The tray is the base of a 4.6 kg rack switch. Measured from the middle of the case's front at its underside, it carries a 429 x 168.5 mm board at 7 mm height on 21 M3 points, a supply centred 145 left and 215 back (four M3 points, 115.6 x 64.8), and, centred 21.25 up in the rear, 40 mm fans at -120, -60, 0 and 60, a mains inlet (27.5 x 20) at -190 and a DC inlet (17 x 13) at 160. The mains inlet's earth lead ends on an M4 stud clinched in the floor, 160 left and 263 back. A 1.0 mm steel cover, 442.4 x 285 x 43.7 outside, is pushed on from the front; it has a 12 mm lip below and eight 10 mm tabs, 60 apart, inside the rear, and M4 screws 18.4 and 43.4 back, 13 above and below mid-height, clamp a mounting ear on each side. The case must shield radio noise, hold two tied cords, have no rear opening wider than 5 mm and take 250 N from the lid, or sideways on the cover's side at mid-height, 15 mm ahead of the rear; 20,000 a year, too large to tumble.

The tray has to carry everything and still let the cover slide home. I stamp it from 1.0 mm galvanised steel in a progressive die, which needs no later plating, with the burrs inside.

At the front, tongues step up 1.2 mm to lie over the cover's lip with 0.2 mm free; their tips flare 20 degrees to catch it. At the rear, a 15 mm flange stiffens the wall under the lid and is cut away at each tab.

The floor is pierced for clinched standoffs, the sides for clinch nuts. Six collars drawn in the tongues give M3 threads 2.1 mm long. Around the 0.2 mm seams, 31 dimples 0.25 mm high press on the cover and earth it.

Each fan blows through 4.8 mm holes, under the 5 mm limit. Beside each inlet a strip of the wall is pushed out into a bridge for a cable tie.

The model, in FreeCAD:

```python
"""Tray."""

import FreeCAD as App
import Part
from FreeCAD import Vector
from math import radians, sin, tan

WIDTH, DEPTH, HEIGHT = 442.4, 285, 43.7
SHEET, BEND_R = 1.0, 0.8
KNEE = SHEET + BEND_R  # outside radius of a bend
MID = HEIGHT / 2
SEAM = 0.2  # gap where two edges of the case meet
EDGE_BREAK = 0.2  # coined on the case's cut edges where a hand meets them
LIP, LIP_Y = 12, 7.5  # under the front, and its row of screws and dimples
LIP_SCREWS, LIP_DIMPLES = [[s * (30 + 28 * i) for s in (-1, 1) for i in row] for row in ((0, 3, 6), (1, 2, 4, 5))]
TAB_PITCH = 60
TAB_W = 10
TAB_Z = 36
RELIEF = 1.5
TAB_X = [(i - 3.5) * TAB_PITCH for i in range(8)]
TAB_NOTCH = TAB_W + 2 * RELIEF
COLLAR_D, COLLAR_H = 4, 1.1  # drawn and tapped M3
CASE_SCREWS = [(7.2, MID + 14.5), (7.2, MID - 14.5), (30.5, 6), (258, 8)]  # y, z on each side
CASE_SINK_D, CASE_HOLE_D = 5.5, 4.1  # for undercut heads, which end within the sheet
EAR_SCREWS = [(y, MID + dz) for y in (18.4, 43.4) for dz in (-13, 13)]
BLOCK_X = [-127.1 + i * 117.5 for i in range(3)]
PORT_PITCH = 14.3
SCREEN_X = -204.8
TRAY_X = WIDTH / 2 - SHEET - SEAM  # outside of a side wall
TRAY_TOP, WALL_TOP = HEIGHT - SHEET - SEAM, HEIGHT - 2 * SHEET
WALL_FRONT, WALL_NOSE_Z, FLOOR_FRONT, FLANGE = 2.4, 2.5, 16, 15
JOGGLE, JOGGLE_ANGLE, JOGGLE_Y, FLARE_ANGLE, FLARE_Y = SHEET + SEAM, 30, 12.9, 20, 4.2
TONGUE_FROM, TONGUE_TO = 20, 215
DIMPLE_D, DIMPLE_H = 2, 0.25  # they bridge the seams, and press on the cover's bare inside
WALL_DIMPLES = [(60 + 30 * i, 8) for i in range(8)]
FLANGE_X = [x + TAB_PITCH / 2 for x in TAB_X[:-1]]  # a length of flange with a dimple between each two tabs
STANDOFF_D = 5.4
CASE_NUT_D = 4.2
EAR_NUT_D = 5.4
EARTH_AT = (-160, 263)
FAN_X = FLANGE_X[1:5]  # the first stands behind the supply
FAN_HOLES = 32
FAN_CLEAR = 4.4
REAR_Z, REAR_IN = TRAY_TOP / 2, DEPTH - SHEET
GRILLE_D, GRILLE_PITCH = 4.8, 6.4
GRILLE = [((i + j / 2) * GRILLE_PITCH, j * GRILLE_PITCH * sin(radians(60)))
          for j in range(-2, 3) for i in range(-4, 5) if i * i + i * j + j * j <= 7]
MAINS_X = -190
MAINS_CUT = (27.5, 20)
LOOP_X, LOOP_L, LOOP_W, LOOP_H = [-155, 185], 14, 3, 2.5  # bridges to tie the two cords to
BACKUP_X = 160
BACKUP_CUT = (17, 13)
CHIP_X, CHIP_Y = 10, 138  # off centre, so that the wider gap beside the baffles leads to the supply
PHY_AT = [(x + s * 2 * PORT_PITCH, 66) for x in BLOCK_X for s in (-1, 1)]
CARRIER_SCREWS = [(SCREEN_X + dx, 23) for dx in (-5.5, 5.5)]
BOARD_SCREWS = [(208, 23), *[(x, 36) for x in (*BLOCK_X, 164)], *[(x, 163) for x in (-205, CHIP_X - 90, CHIP_X + 90, 205)]]
POSTS = [(x, 94) for x, _ in PHY_AT]
BAFFLE_X, BAFFLE_HOLES = [CHIP_X + s * 127.5 for s in (-1, 1)], [(-62, 6), (62, 6)]
BAFFLE_SCREWS = [(x - dx, CHIP_Y - dy) for x in BAFFLE_X for dx, dy in BAFFLE_HOLES]
BOARD_HOLES = BOARD_SCREWS + POSTS + CARRIER_SCREWS + BAFFLE_SCREWS
PSU_AT = (-145, 215)
PSU_HOLES = [(sx * 57.8, sy * 32.4) for sx in (-1, 1) for sy in (-1, 1)]
PSU_SCREWS = [(PSU_AT[0] + x, PSU_AT[1] + y) for x, y in PSU_HOLES]


def strip(corners, thickness, radius, width):
    """Bent sheet, from the corners of its middle line and the vector of its width."""
    legs = [(b - a).normalize() for a, b in zip(corners, corners[1:])]
    path = [(corners[0], legs[0])]  # ends of the straight lengths, with their directions
    for corner, u, v in zip(corners[1:], legs, legs[1:]):
        setback = (radius + thickness / 2) * tan(u.getAngle(v) / 2)
        path += [(corner - u * setback, u), (corner + v * setback, v)]
    path.append((corners[-1], legs[-1]))
    left = [p + u.cross(width).normalize() * (thickness / 2) for p, u in path]
    right = [p - u.cross(width).normalize() * (thickness / 2) for p, u in path]
    sides = []
    for points in (left, right):
        edges = []
        for i, (a, b) in enumerate(zip(points, points[1:])):
            if i % 2 == 0:
                edges.append(Part.makeLine(a, b))
            else:
                u, v = path[i][1], path[i + 1][1]
                rise = a.distanceToPoint(b) / 2 * tan(u.getAngle(v) / 4)
                middle = (a + b) * 0.5 + (u - v).normalize() * rise
                edges.append(Part.Arc(a, middle, b).toShape())
        sides.append(edges)
    start, end = Part.makeLine(right[0], left[0]), Part.makeLine(left[-1], right[-1])
    outline = Part.Wire(sides[0] + [end] + sides[1][::-1] + [start])
    return Part.Face(outline).extrude(width)


def span(x, y, z):
    """A block between two values of each coordinate."""
    size = [abs(b - a) for a, b in (x, y, z)]
    return Part.makeBox(*size, Vector(min(x), min(y), min(z)))


def tongue_path():
    """Middle line of a tongue over the cover's lip, as y and z: a flared tip, the flat, the joggle, the floor."""
    t = SHEET / 2
    flare, ramp = (FLARE_Y - WALL_FRONT) * tan(radians(FLARE_ANGLE)), JOGGLE / tan(radians(JOGGLE_ANGLE))
    return [(WALL_FRONT, t + JOGGLE + flare), (FLARE_Y, t + JOGGLE), (JOGGLE_Y, t + JOGGLE), (JOGGLE_Y + ramp, t), (FLOOR_FRONT, t)]


t, inner = SHEET / 2, TRAY_X - KNEE

# floor and side walls
profile = [(t - TRAY_X, WALL_TOP), (t - TRAY_X, t), (TRAY_X - t, t), (TRAY_X - t, WALL_TOP)]
tray = strip([Vector(x, FLOOR_FRONT, z) for x, z in profile], SHEET, BEND_R, Vector(0, DEPTH - KNEE - FLOOR_FRONT, 0))

# rear wall
profile = [(DEPTH - FLANGE, t), (DEPTH - t, t), (DEPTH - t, REAR_Z)]
parts = [strip([Vector(-inner, y, z) for y, z in profile], SHEET, BEND_R, Vector(2 * inner, 0, 0))]
parts.append(span((-TRAY_X, TRAY_X), (REAR_IN, DEPTH), (KNEE, TRAY_TOP - KNEE)))

# flange under the lid
profile = [(DEPTH - t, REAR_Z), (DEPTH - t, TRAY_TOP - t), (DEPTH - FLANGE, TRAY_TOP - t)]
flange_l = TAB_PITCH - TAB_NOTCH
for x in FLANGE_X:
    parts.append(strip([Vector(x - flange_l / 2, y, z) for y, z in profile], SHEET, BEND_R, Vector(flange_l, 0, 0)))

# tongues, and the floor's edge between them
for x in (TONGUE_FROM, -TONGUE_TO):
    parts.append(strip([Vector(x, y, z) for y, z in tongue_path()], SHEET, BEND_R, Vector(TONGUE_TO - TONGUE_FROM, 0, 0)))
parts.append(span((RELIEF - TONGUE_FROM, TONGUE_FROM - RELIEF), (LIP + SEAM, FLOOR_FRONT), (0, SHEET)))

# ends of the side walls
for s in (-1, 1):
    wall = (s * TRAY_X, s * (TRAY_X - SHEET))
    parts.append(span(wall, (WALL_FRONT, FLOOR_FRONT), (WALL_NOSE_Z, WALL_TOP)))
    parts.append(span(wall, (DEPTH - KNEE, REAR_IN - SEAM), (KNEE, WALL_TOP)))

tray = tray.multiFuse(parts).removeSplitter()

rear = max(tray.Faces, key=lambda face: face.CenterOfMass.y)
sides = [edge for edge in rear.Edges if abs(edge.CenterOfMass.x) > TRAY_X - 0.01]
top = [edge for edge in rear.Edges
       if edge.CenterOfMass.z > TRAY_TOP - KNEE - 0.01 and edge.Length < TAB_PITCH / 2]  # between the flanges
front = min(tray.Edges, key=lambda edge: edge.CenterOfMass.distanceToPoint(Vector(0, LIP + SEAM, 0)))
tray = tray.makeChamfer(EDGE_BREAK, sides + top + [front])

for d, places in ((CASE_NUT_D, CASE_SCREWS), (EAR_NUT_D, EAR_SCREWS)):  # for clinch nuts
    tray = tray.cut([Part.makeCylinder(d / 2, WIDTH, Vector(-WIDTH / 2, y, z), Vector(1, 0, 0)) for y, z in places])

# collars for the screws under the front
places = [Vector(x, LIP_Y, JOGGLE) for x in LIP_SCREWS]
tray = tray.fuse([Part.makeCylinder(COLLAR_D / 2, SHEET + COLLAR_H, place) for place in places])
tray = tray.cut([Part.makeCylinder(3 / 2, SHEET + COLLAR_H, place) for place in places])

# countersunk holes for the lid's tabs
places = [Vector(x, DEPTH, TAB_Z) for x in TAB_X]
inward = Vector(0, -1, 0)
tray = tray.cut([Part.makeCylinder(CASE_HOLE_D / 2, SHEET, place, inward) for place in places])
tray = tray.cut([Part.makeCone(CASE_SINK_D / 2, CASE_SINK_D / 2 - SHEET, SHEET, place, inward) for place in places])

# dimples, each with its place on the outside and its direction
dimples = [((s * TRAY_X, y, z), (s, 0, 0)) for s in (1, -1) for y, z in WALL_DIMPLES]
dimples += [((x, LIP_Y, JOGGLE), (0, 0, -1)) for x in LIP_DIMPLES]
dimples += [((x, DEPTH - FLANGE / 2, TRAY_TOP), (0, 0, 1)) for x in FLANGE_X]
bumps, dents = [
    [
        Part.makeCone(DIMPLE_D / 2 + DIMPLE_H, DIMPLE_D / 2, DIMPLE_H,
                      Vector(*place) + Vector(*out) * z, Vector(*out))
        for place, out in dimples
    ]
    for z in (0, -SHEET)
]
tray = tray.fuse(bumps).cut(dents)

# holes in the floor
holes = [Part.makeCylinder(STANDOFF_D / 2, SHEET, Vector(x, y, 0)) for x, y in BOARD_HOLES + PSU_SCREWS]
holes.append(Part.makeCylinder(4 / 2, SHEET, Vector(*EARTH_AT, 0)))
tray = tray.cut(holes)

# openings in the rear wall
corners = [(sx * FAN_HOLES / 2, sz * FAN_HOLES / 2) for sx in (-1, 1) for sz in (-1, 1)]
openings = []
for d, places in ((GRILLE_D, GRILLE), (FAN_CLEAR, corners)):
    openings += [Part.makeCylinder(d / 2, SHEET, Vector(x + dx, REAR_IN, REAR_Z + dz), Vector(0, 1, 0))
                 for x in FAN_X for dx, dz in places]
for x in LOOP_X:
    openings.append(span((x - LOOP_L / 2, x + LOOP_L / 2), (REAR_IN, DEPTH), (REAR_Z - LOOP_W / 2, REAR_Z + LOOP_W / 2)))
for x, (w, h) in ((MAINS_X, MAINS_CUT), (BACKUP_X, BACKUP_CUT)):
    block = span((x - w / 2, x + w / 2), (REAR_IN, DEPTH), (REAR_Z - h / 2, REAR_Z + h / 2))
    openings.append(block.makeFillet(0.5, [edge for edge in block.Edges if edge.Length < 2 * SHEET]))
tray = tray.cut(openings)

# bridges
arch = [(-LOOP_L / 2, 0), (LOOP_H - LOOP_L / 2, LOOP_H), (LOOP_L / 2 - LOOP_H, LOOP_H), (LOOP_L / 2, 0)]
outline = arch + [(px, py + SHEET) for px, py in reversed(arch)]
bridges = []
for x in LOOP_X:
    points = [Vector(x + px, REAR_IN + py, REAR_Z - LOOP_W / 2) for px, py in outline]
    bridges.append(Part.Face(Part.makePolygon(points + points[:1])).extrude(Vector(0, 0, LOOP_W)))
tray = tray.fuse(bridges).removeSplitter()

result = tray
Part.show(result)
```
